The lid closes the litter bin of an outdoor sweeping robot, and is opened by hand at every emptying. Datum: the hinge axis, which runs across the machine; x to the rear.

- Bin rim: 17 below the axis, from x 18 to about x 389, 460 wide, with a foam seal 3 thick on it.
- Fixed top panel ahead of the lid, 3 thick, its surface 5 below the axis and its rear edge at x 17. Under the top, its rear rim has a notch 28 wide in front of the safety switch.
- Two friction hinges, 130 either side of the middle, lie on the lid with screws at x 31; together they hold 4 N m at any angle.
- Quarter-turn latch for a 22 mm hole at x 351.
- A safety switch's plunger must be held in at x 14.5, 14 below the axis, 60 left of the middle.
- The bin's front flange ends at x 34. Soft port seals push the bin's front rearward with about 35 N, and only its foot is held.

Sun, rain; 1,000 a year.

ASA keeps its colour in the sun, and injection moulding gives top, skirt and all inner features at once. The top is 3 thick. At roughly 0.6 kg, with its centre 0.2 m from the axis, the lid weighs about 1.2 N m, so the hinges hold it anywhere.

A rib runs round the underside over the middle of the seal and presses its 3 mm down to 2.

The bin's front would bow back under its port seals. Three keepers, 30 wide, reach 7 below the rim just behind the front flange. As the lid shuts they push the front forward and hold it there, and long ribs behind them carry the force into the lid.

A tab 24 wide on the front edge presses the switch through the top panel's notch, so the switch tells a shut lid from an open one. The tab is 3 high, its top 13 below the axis, which still covers the plunger's middle. As the lid turns, the tab's upper front edge passes the lower edge of the panel's top with 0.66 to spare (19.47 against 18.81 from the axis); a tab 4 high would have only 0.01, and moulded parts would catch there. Three cross ribs stiffen the top, four cored bosses take the hinges' screws, and the latch has a hole of 22.3.

The model, in CadQuery:

```python
"""Lid, drawn in the machine's own frame: x to the rear, z up, the left side at -y. The hinge axis lies at x -75, z 443."""

from math import cos, radians, sin, tan
import cadquery as cq

WALL = 3  # mouldings and castings
DRAFT = 0.6  # least mould draft, degrees
PILOT = {2.9: 2.3, 3.5: 2.8, 4.2: 3.4, 4.8: 3.8}  # cored holes for thread-forming screws
BODY_X, BODY_A, BODY_B = 8, 312, 236  # the machine's body: middle, half length and half width at height BAND_Z
PLAN_TURNS, SHOULDER_R, CORNER_R = (0, 4, 16, 80, 90), 346, 131
LEAN = 1.7  # of the walls above BAND_Z, degrees
BAND_Z = 219
RIM_Z = 426
TOP_Z = 438
SEAM_X, SEAM_GAP = -59.5, 1
BIN_FLANGE = 16
HINGE_Y = 130
HINGE_SCREWS = [(-87, s * HINGE_Y + b * 11) for s in (-1, 1) for b in (-1, 1)]
LID_SCREWS = [(-44, y) for _, y in HINGE_SCREWS]
KEEPERS, KEEPER_W, KEEPER_T, KEEPER_Z, KEEPER_RIB = (-100, 0, 100), 30, 1.6, RIM_Z - 7, 60  # under the lid, behind the bin's front flange
LATCH_X = 276
PANEL_HOLE = 22
BARS = {"Lid switch": (-60, 30), "Antenna": (40, 90)}
PLUNGER_X, PLUNGER_AT, STRIKER_W, STRIKER_H = -60.5, (BARS["Lid switch"][0], RIM_Z + 3), 24, 3  # its tip, and the tab on the lid that presses it, low enough to swing clear of the top panel


def slope(angle):
    return tan(radians(angle))


def boss(d, root, tip, spots):
    """A drafted round that is d across at its tip, which points down."""
    height = root - tip
    cone = cq.Solid.makeCone(d / 2, d / 2 + height * slope(DRAFT), height)
    return cq.Workplane(origin=(0, 0, tip)).pushPoints(spots).eachpoint(lambda loc: cone.moved(loc))


def prism(corners, half_width):
    """A profile in x and z, extruded both ways along y."""
    return cq.Workplane("XZ").polyline(corners).close().extrude(half_width, both=True)


def pad(u0, u1, v0, v1, root, tip):
    """A drafted rib, pad or pocket that has these sizes at its tip."""
    length, width = u1 - u0, v1 - v0
    grow = 2 * abs(tip - root) * slope(DRAFT)
    return (
        cq.Workplane(origin=((u0 + u1) / 2, (v0 + v1) / 2, root))
        .rect(length + grow, width + grow)
        .workplane(offset=tip - root)
        .rect(length, width)
        .loft(ruled=True)
    )


def quarter(a, b, shoulder, corner):
    """Ends and middles of the four arcs from the flank (0, b) round to the end (a, 0)."""
    turns = [radians(t) for t in PLAN_TURNS]
    run = [sin(v) - sin(u) for u, v in zip(turns, turns[1:])]
    fall = [cos(u) - cos(v) for u, v in zip(turns, turns[1:])]
    da, db = a - shoulder * run[1] - corner * run[2], b - shoulder * fall[1] - corner * fall[2]
    det = run[0] * fall[3] - run[3] * fall[0]
    radii = ((da * fall[3] - db * run[3]) / det, shoulder, corner, (db * run[0] - da * fall[0]) / det)
    points = [(0, b)]
    for r, u, v in zip(radii, turns, turns[1:]):
        x, y = points[-1]
        points += [(x + r * (sin(t) - sin(u)), y + r * (cos(t) - cos(u))) for t in ((u + v) / 2, v)]
    return points


def plan(z, inset=0):
    """The body's outline at height z."""
    q = quarter(BODY_A - inset, BODY_B - inset, SHOULDER_R - inset, CORNER_R - inset)
    half = q[:7] + [q[8]] + [(x, -y) for x, y in q[6:0:-1]]
    points = [(BODY_X + way * x, way * y) for way in (1, -1) for x, y in half]
    points.append(points[0])
    wire = cq.Workplane(origin=(0, 0, z)).moveTo(*points[0])
    for k in range(1, len(points), 2):
        wire = wire.threePointArc(points[k], points[k + 1])
    return wire.close().val()


def loft(*outlines):
    return cq.Workplane(obj=cq.Solid.makeLoft(list(outlines), True))


def lean(z):
    return (z - BAND_Z) * slope(LEAN)


def seam(z):
    return SEAM_X + (z - BAND_Z) * slope(DRAFT)


def ahead_of_seam(offset):
    """All that lies ahead of the seam's plane, moved back by offset."""
    low, high, far = BAND_Z - 50, TOP_Z + 50, -2 * BODY_A
    return prism([(seam(low) + offset, low), (far, low), (far, high), (seam(high) + offset, high)], 2 * BODY_B)


def top_slab(inset, z0, z1):
    """Top panel and lid as one, with their broken upper edge."""
    if inset:
        return loft(plan(z0, lean(z0) + inset), plan(z1, lean(z1) + inset))
    return loft(plan(z0, lean(z0)), plan(z1 - 2, lean(z1 - 2)), plan(z1 - 0.6, lean(z1) + 0.6), plan(z1, lean(z1) + 2))


def lid_body(inset=0):
    slab = top_slab(inset, RIM_Z + SEAM_GAP - bool(inset), TOP_Z - inset)
    return slab.cut(ahead_of_seam(SEAM_GAP / 2 + inset))


def make_lid():
    under, bead = TOP_Z - WALL + 1, RIM_Z + 2

    def rib_side(inset, thin):
        front = seam(RIM_Z) + inset
        return loft(plan(bead, lean(RIM_Z) + inset + thin), plan(under, lean(RIM_Z) + inset)).cut(
            prism([(front + thin, bead), (-400, bead), (-400, under), (front, under)], 300)
        )

    rib = rib_side(7.5, 0.3).cut(rib_side(9.5, -0.3))  # presses on the gasket

    low, face = RIM_Z + SEAM_GAP, seam(RIM_Z) + SEAM_GAP / 2 + BIN_FLANGE + 0.1
    # a rib whose nose, as the lid shuts, pushes the bin's front onto the port gaskets and holds it there
    keeper = (
        pad(face + 1, 250, -0.6, 0.6, under, KEEPER_Z)
        .cut(prism([(face + 2 * KEEPER_T, KEEPER_Z), (LATCH_X, KEEPER_Z), (LATCH_X, bead + 1), (face + KEEPER_RIB, bead + 1)], WALL))
        .union(pad(face, face + KEEPER_T, -KEEPER_W / 2, KEEPER_W / 2, under, KEEPER_Z))
    )

    lid = lid_body().cut(lid_body(WALL)).union(rib)
    # ribs, bosses and the switch's tab
    for y in KEEPERS:
        lid = lid.union(keeper.translate((0, y, 0)))
    lid = lid.union(pad(PLUNGER_X, seam(low) + 2, PLUNGER_AT[0] - STRIKER_W / 2, PLUNGER_AT[0] + STRIKER_W / 2, low, low + STRIKER_H))
    for x in (30, 110, 190):
        lid = lid.union(pad(x - 0.7, x + 0.7, -195, 195, under, bead + 1.5))
    lid = lid.union(boss(7, under, bead + 1.2, LID_SCREWS))

    pilots = cq.Workplane(origin=(0, 0, bead)).pushPoints(LID_SCREWS).circle(PILOT[3.5] / 2).extrude(TOP_Z + 1 - bead)
    latch = cq.Workplane(origin=(LATCH_X, 0, RIM_Z)).circle((PANEL_HOLE + 0.3) / 2).extrude(TOP_Z + 1 - RIM_Z)
    return lid.cut(pilots).cut(latch)


result = make_lid()
```
